- Job: swinging arm that guides the top of a toy spider's leg. Pivot distance 30.5 mm.
- Datum: the frame pivot; heights from the arm's inner face.
- Frame post: 3.85 mm round at its root, slightly tapered, with two ears 5.6 mm across and 1.6 mm wide. The ears' underside is at 2.45 mm. They lie at least 41° away from the arm's line at any point of its swing.
- Leg eye at the other end: 4.0 mm bore with a 0.3 mm lead-in at both faces, from 2.4 to 6.0 mm high, with keyways 6 mm across and 2 mm wide along the leg. The leg stands 74 to 115° to the arm.
- The frame's boss ends 0.15 mm below the datum face.
- Load: about 42 N along the arm if a foot jams; falls from a table.
- No loose fasteners. 160,000 a year.

Both joints must hold without fasteners, in a space 2.6 mm high under the leg.

- **Frame end:** a 4 mm eye with keyways along the arm. It slips over the post's ears and is then turned. Walking never brings ears and keyways within 41° of each other.
- **Leg end:** a moulded stud with ears along the arm. The leg would come off only in line with the arm, and it stays at least 65° from that.
- **Ears:** on each side they reach 0.8 mm past the eye's edge at the frame, and 0.5 mm past the lead-in at the leg, with 0.25 mm of end play at the leg and 0.3 mm at the frame.
- **Body:** 1.8 mm thick, swelling to 9.6 mm wide in the middle, with 2.3 mm hubs as rubbing faces.
- **Strength:** 42 N at a 1.9 mm lever bends the stud to about 16 MPa. Polycarbonate is there for the falls.
- **Making:** injection moulded. Windows beside the stud let core blades form the ears' undersides, so the mould needs no slides. The blades draw out toward the inner face, but the stud widens that way, from 3.72 mm under the ears to 3.85 mm, and would trap each blade by 0.07 mm. So its two round sides in the windows taper the other way, from 3.69 mm in diameter under the ears to 3.56 mm at the inner face. The rest of the stud keeps its full round, and the leg gains only 0.02 mm of play each way along the arm.

The part in CadQuery (millimetres):

```python
"""Upper rocker."""

import math
import cadquery as cq

DRAFT, BORE_DRAFT = 1, 0.6
PLAY, END_PLAY = 0.2, 0.15  # running fits of the legs: on the diameter, and endways
LEAD_IN = 0.3
UPPER_ROCKER_L = 30.5
LINK_LEVEL, LINK_T, HUB_T = 6.1, 1.8, 2.3
LEG_LEVEL = 10.3
LEG_HUB_T = 3.6
LEG_TOP = LEG_LEVEL + LEG_HUB_T / 2
EYE_D, HUB_D = 4, 8.2
STUD_ROOT_D = 3.85  # drafted to a running fit in the eye
STUD_NECK_D = 3.56  # the same at the ear windows; it widens toward the ears, so that the mould's blades draw
EAR_R, EAR_W, EAR_T = 2.8, 1.6, 1.5
KEYWAY_R, KEYWAY_W = 3, 2
UPPER_ROCKER_W = 9.6


def slope(angle):
    return math.tan(math.radians(angle))


def peg(d, length, taper=0):
    """A peg on z = 0, with a lead-in; straight if it grips."""
    end_r = d / 2 - length * slope(taper)
    return (
        cq.Workplane("XZ")
        .polyline([(0, 0), (d / 2, 0), (end_r, length - LEAD_IN), (end_r - LEAD_IN, length), (0, length)])
        .close()
        .revolve(360, (0, 0), (0, 1))
    )


def seat(d, depth, taper=0):
    """The room of a hole from z = 0 down, with a lead-in; it has its size at the bottom."""
    mouth_r = d / 2 + depth * slope(taper)
    return (
        cq.Workplane("XZ")
        .polyline([(0, 0), (0, -depth), (d / 2, -depth), (mouth_r, -LEAD_IN), (mouth_r + LEAD_IN, 0)])
        .close()
        .revolve(360, (0, 0), (0, 1))
    )


def keyhole(depth):
    """The room of a bayonet eye from z = 0 down, keyways along x."""
    return (
        cq.Workplane("XY")
        .circle(KEYWAY_R)
        .extrude(-depth)
        .intersect(cq.Workplane("XY").rect(2 * KEYWAY_R + 1, KEYWAY_W).extrude(-depth))
        .union(seat(EYE_D, depth))
    )


def stud(grip):
    """A bayonet stud on z = 0, with its ears along x at the height grip."""
    level = cq.Workplane("XY", origin=(0, 0, grip))
    ears = (
        level.circle(EAR_R)
        .extrude(EAR_T - LEAD_IN)
        .intersect(
            cq.Workplane("XY", origin=(0, 0, grip)).rect(2 * EAR_R + 1, EAR_W).extrude(EAR_T - LEAD_IN)
        )
    )
    return peg(STUD_ROOT_D, grip + EAR_T + LEAD_IN, BORE_DRAFT).union(ears)


def ear_windows(grip):
    """The room under a stud's ears, through which the mould forms them."""
    return (
        cq.Workplane("XY")
        .rect(2 * KEYWAY_R + PLAY, KEYWAY_W + PLAY)
        .extrude(grip, taper=2 * DRAFT)
        .cut(peg(STUD_NECK_D, grip + EAR_T + LEAD_IN, -BORE_DRAFT))
    )


def barrel(plane, length, end_d, middle_w):
    """A link's outline along x: round ends, and sides that swell to middle_w."""
    return (
        plane.moveTo(0, -end_d / 2)
        .threePointArc((length / 2, -middle_w / 2), (length, -end_d / 2))
        .threePointArc((length + end_d / 2, 0), (length, end_d / 2))
        .threePointArc((length / 2, middle_w / 2), (0, end_d / 2))
        .threePointArc((-end_d / 2, 0), (0, -end_d / 2))
        .close()
    )


STUD_GRIP = LEG_TOP + END_PLAY - LINK_LEVEL

link = barrel(
    cq.Workplane("XY", origin=(0, 0, LINK_T / 2)), UPPER_ROCKER_L, HUB_D, UPPER_ROCKER_W
).extrude(LINK_T / 2, both=True, taper=DRAFT)

bosses = (
    cq.Workplane("XY", origin=(0, 0, LINK_T))
    .pushPoints([(0, 0), (UPPER_ROCKER_L, 0)])
    .circle(HUB_D / 2 - LEAD_IN)
    .extrude(HUB_T - LINK_T, taper=DRAFT)
)

rocker = (
    link.union(bosses)
    .cut(keyhole(HUB_T).rotate((0, 0, 0), (1, 0, 0), 180))
    .union(stud(STUD_GRIP).translate((UPPER_ROCKER_L, 0, 0)))
    .cut(ear_windows(STUD_GRIP).translate((UPPER_ROCKER_L, 0, 0)))
)

result = rocker
```
